The hollow output shaft of a worm gear reducer carries the gear ring and drives a customer's 25 mm shaft through an 8 mm key. Taking the gear's middle plane as datum, the bronze ring is 16 mm wide and centred on it, with a 54 JS7 bore and a keyway for an 8 × 7 × 20 key; bearings of 40 × 68 × 15 start 22 mm to either side, 40 mm lip seals run from 38 to 45 mm, and the ends lie at ±46 mm with a 25 H8 bore between them. It turns at 70 r/min in oil up to 95 °C and must carry 73 N·m, 470 N of thrust on the ring either way and a side load of 2,500 N acting 32 mm beyond one end; yearly need is 20,000.

Cut from steel bar, this shape would start at about 2 kg and end near 0.7 kg. I sand cast it in ductile iron round a core, then turn and grind it.

- **Ring seat.** It is 54.08 mm, which gives 0.08 mm of shrink. A 60 mm collar sets the ring on the middle plane, and a closed keyway holds the key that carries the torque when hot oil loosens the grip.
- **Bore.** Two 30 mm lands guide the customer's shaft; between them the bore is relieved to 33 mm and needs no grinding. On one land alone the key presses with about 65 MPa.
- **Bending.** The side load gives 2,500 × 48.5 = 121 N·m at the nearer bearing. Even counting the whole bore at keyway depth, that is about 32 MPa.
- **Ends.** Shoulders at ±22 mm meet the bearings. The seal tracks are 39.9 mm, so the bearings slide over them freely.

CAD program (build123d, mm):

```python
"""Wheel hub."""

from math import radians, tan
from build123d import *

HUB_END = 46
OUT_BEARING, IN_BEARING, REAR_BEARING = (40, 68, 15), (30, 55, 13), (17, 47, 14)  # 6008, 6006, 6303
OUT_SEAL = (40, 62, 7)
LEAD_IN = 0.6
SEAL_ANGLE = 30
H8_BORE = 0.02
H11_SHAFT = -0.1
K6_SHAFT = 0.01
OUT_JOURNAL, IN_JOURNAL, REAR_JOURNAL = (bearing[0] + K6_SHAFT for bearing in (OUT_BEARING, IN_BEARING, REAR_BEARING))
OUT_TRACK = OUT_SEAL[0] + H11_SHAFT
TRACK_STEP = 0.5
HUB_SHOULDER = 22
OUT_STOP = HUB_SHOULDER + OUT_BEARING[2]
UNDERCUT_W, UNDERCUT_DEPTH, UNDERCUT_R, UNDERCUT_RAMP = 2, 0.2, 0.4, 0.75  # DIN 509 E run-out for the grinding wheel
RIM_W = 16
RIM_BORE, SHRINK_FIT, COLLAR_R, COLLAR_BACK, RIM_SEAT_END = 54, 0.08, 30, -12, 15
RIM_KEY = (20, 8, 7)
RIM_KEY_AT = 2.5
KEY_IN_HUB = 4
BORE_D, BORE_KEY, BORE_OVER_KEY, BORE_LAND, HUB_NOSE = 25, 8, 28.3, 30, (0.5, 1)
BORE_RELIEF_R, HUB_BODY_R = 16.5, 23
KEY_FLOOR = Plane((RIM_BORE / 2 - KEY_IN_HUB, 0, RIM_KEY_AT), x_dir=(0, 0, 1), z_dir=(1, 0, 0))  # on the hub
BOTH, CUT = (-1, 1), Mode.SUBTRACT


def turned(*profile):
    """A solid about z through (radius, z) points; a third number rounds that corner."""
    with BuildPart() as part:
        with BuildSketch(Plane.XZ) as section:
            Polygon(*[p[:2] for p in profile], align=None)
            for r, z, blend in (p for p in profile if len(p) == 3):
                fillet(section.vertices().sort_by_distance((r, z, 0))[0], blend)
        revolve(axis=Axis.Z)
    return part.part


def ease(size=LEAD_IN, angle=SEAL_ANGLE):
    """Length of a lead-in along its axis."""
    return size / tan(radians(angle))


def seat(d, mouth, floor, angle=SEAL_ANGLE):
    """A bore along z with a lead-in at its mouth."""
    way = 1 if floor > mouth else -1
    return turned((0, mouth - way), (d / 2 + LEAD_IN, mouth - way), (d / 2 + LEAD_IN, mouth), (d / 2, mouth + way * ease(angle=angle)), (d / 2, floor), (0, floor))


def undercut(r, shoulder, way):
    """From a shoulder onto the journal that lies that way."""
    floor, end = r - UNDERCUT_DEPTH, shoulder + way * UNDERCUT_W
    return [(floor, shoulder, UNDERCUT_R), (floor, end - way * UNDERCUT_RAMP), (r, end)]


def hub_end():
    """Outline of each end of the hub: bearing shoulder, journal and seal track."""
    journal, track = OUT_JOURNAL / 2, OUT_TRACK / 2
    return [(HUB_BODY_R, HUB_SHOULDER), *undercut(journal, HUB_SHOULDER, 1), (journal, OUT_STOP), (track, OUT_STOP + TRACK_STEP), (track, HUB_END - HUB_NOSE[1]), (track - HUB_NOSE[0], HUB_END)]


def hub_middle():
    """Outline of the collar and the rim's seat."""
    r, face = (RIM_BORE + SHRINK_FIT) / 2, -RIM_W / 2
    return [(HUB_BODY_R, COLLAR_BACK, 0.5), (COLLAR_R, COLLAR_BACK), (COLLAR_R, face), *undercut(r, face, 1),
            (r, RIM_SEAT_END - ease()), (r - LEAD_IN, RIM_SEAT_END), (HUB_BODY_R, RIM_SEAT_END, 0.5)]


def both_halves(outline):
    """A solid about z, alike on both sides of z = 0."""
    end = outline[-1][1]
    return turned((0, -end), *[(r, -z, *blend) for r, z, *blend in outline[::-1]], *outline, (0, end))


def hub_belly(bore_r):
    """Half the outline of the cored relief between the bore's lands; it rises at 45 degrees."""
    start = HUB_END - BORE_LAND + BORE_D / 2
    return [(BORE_RELIEF_R, start - BORE_RELIEF_R), (bore_r, start - bore_r)]


with BuildPart() as part:
    add(turned((0, -HUB_END), *[(r, -z, *blend) for r, z, *blend in hub_end()[::-1]], *hub_middle(), *hub_end(), (0, HUB_END)))
    add([*[seat(BORE_D + H8_BORE, s * HUB_END, 0, 45) for s in BOTH], both_halves(hub_belly(BORE_D / 2))], mode=CUT)
    with BuildSketch():
        Rectangle(BORE_OVER_KEY - BORE_D / 2, BORE_KEY, align=(Align.MIN, Align.CENTER))
    extrude(amount=HUB_END, both=True, mode=CUT)
    with BuildSketch(KEY_FLOOR):
        SlotOverall(*RIM_KEY[:2])
    extrude(amount=RIM_KEY[2], mode=CUT)

result = part.part
```
